We need the post that joins a service robot's floor plate to its deck and carries one rear door. Datum: centre of the post's foot, z up.

- Floor plate below: one M6 screw on the axis, reaching 13.7 mm into the post. A 3 mm pin stands 3.65 mm out of the plate, 6.5 mm to the left as seen from the hinges, and 6.5 mm behind the axis.
- Deck above: underside at z = 313.65, one M5 screw on the axis, reaching 11.2 mm in.
- Two hinges: their leaves lie on a vertical plane 9.5 mm from the axis. M3 screws at z = 108.65, 134.65, 226.65 and 252.65, on the axis line, reach 7 mm in.

Load: up to 350 N down, when someone leans on the deck's overhanging tail, plus a door of about 0.5 kg. Indoor use. The same post should serve left and right. 80 a year.

The hinge plane lies 9.5 mm from the axis, so 19.05 mm square bar puts a flat face exactly there without milling. 6061-T6 takes threads well. Strength settles nothing: 350 N on 363 mm² is 1 MPa.

The bar is sawn to 313.65 mm, then drilled and tapped in a jig. Threads are 16 mm deep for the M6, 14 for the M5 and 9 for the M3, so each screw ends before its thread does. The M3 drillings stop about 11 mm in, and the opposite face stays whole.

A single screw at the foot would let the post turn and the door sag out of line. The pin stops that. Its hole is 3.1 mm wide and 5 mm deep, so the pin slips in and doesn't bottom. It lies toward a corner, which leaves over 4 mm of metal to the M6 thread.

Turned half round, the post fits the other side.

The part in build123d (millimetres):

```python
"""Hinge post."""

from functools import cache
from math import radians, tan
from build123d import *

FLOOR_T = 6.35
PITCH = {2: 0.4, 2.5: 0.45, 3: 0.5, 4: 0.7, 5: 0.8, 6: 1, 8: 1.25}
FLOOR_Z, DECK_Z = 70, 390
FLOOR_TOP = FLOOR_Z + FLOOR_T
POST = 19.05
POST_H = DECK_Z - FLOOR_TOP
POST_PIN, POST_PIN_L, POST_PIN_AT, POST_PIN_PLAY = 3, 10, (6.5, -6.5), 0.1  # keeps a post from turning on its screw
HINGE_ZS = (198, 316)
HINGE_HOLE_Z = 13


def on_y(points, y, way=1):
    return [Location(Plane((x, y, z), x_dir=(1, 0, 0), z_dir=(0, way, 0))) for x, z in points]


def on_z(points, z, way=1):
    return [Location(Plane((x, y, z), x_dir=(1, 0, 0), z_dir=(0, 0, way))) for x, y in points]


def pair(size, middle=0):
    return (middle - size / 2, middle + size / 2)


HINGE_HOLE_ZS = [z for middle in HINGE_ZS for z in pair(2 * HINGE_HOLE_Z, middle)]


def outline(points, radius=0, plane=Plane.XY):
    """A polygon; radius rounds all corners, or those that a {corner: radius} names."""
    with BuildSketch(plane) as sketch:
        Polygon(*points, align=None)
        for corner, r in (radius if isinstance(radius, dict) else dict.fromkeys(points, radius)).items():
            if r:
                fillet(sketch.vertices().sort_by_distance(Vector(corner))[0], r)
    return sketch.sketch


def half_section(points):
    """The section of a round piece about z, from (radius, z) points."""
    return outline(points, plane=Plane.XZ)


@cache
def hole_shape(*points):
    with BuildPart() as shape:
        revolve(half_section([(0, 0), *points]), Axis.Z)
    return shape.part


def hole(places, *points):
    shape = hole_shape(*points)
    with Locations(*places):
        add(shape, mode=Mode.SUBTRACT)


def tap_drill(m):
    return round(m - PITCH[m] + 0.001, 2 if m < 3 else 1)


def tapped(places, m, depth):
    """A blind thread, drilled three pitches deeper."""
    core, floor = tap_drill(m) / 2, depth + 3 * PITCH[m]
    hole(places, (m / 2, 0), (m / 2, -depth), (core, -depth), (core, -floor), (0, -floor - core * tan(radians(31))))


def block(xs, ys, zs, mode=Mode.ADD):
    with Locations((sum(xs) / 2, sum(ys) / 2, sum(zs) / 2)):
        Box(abs(xs[1] - xs[0]), abs(ys[1] - ys[0]), abs(zs[1] - zs[0]), mode=mode)


def post_ends():
    block(pair(POST), pair(POST), (0, POST_H))
    tapped(on_z([(0, 0)], 0, -1), 6, 16)
    tapped(on_z([(0, 0)], POST_H), 5, 14)
    r, depth = (POST_PIN + POST_PIN_PLAY) / 2, POST_PIN_L / 2
    hole(on_z([POST_PIN_AT], 0, -1), (r, 0), (r, -depth), (0, -depth - r * tan(radians(31))))


@cache
def make_hinge_post():
    with BuildPart() as post:
        post_ends()
        tapped(on_y([(0, z - FLOOR_TOP) for z in HINGE_HOLE_ZS], POST / 2), 3, 9)
    return post.part


result = make_hinge_post()
```
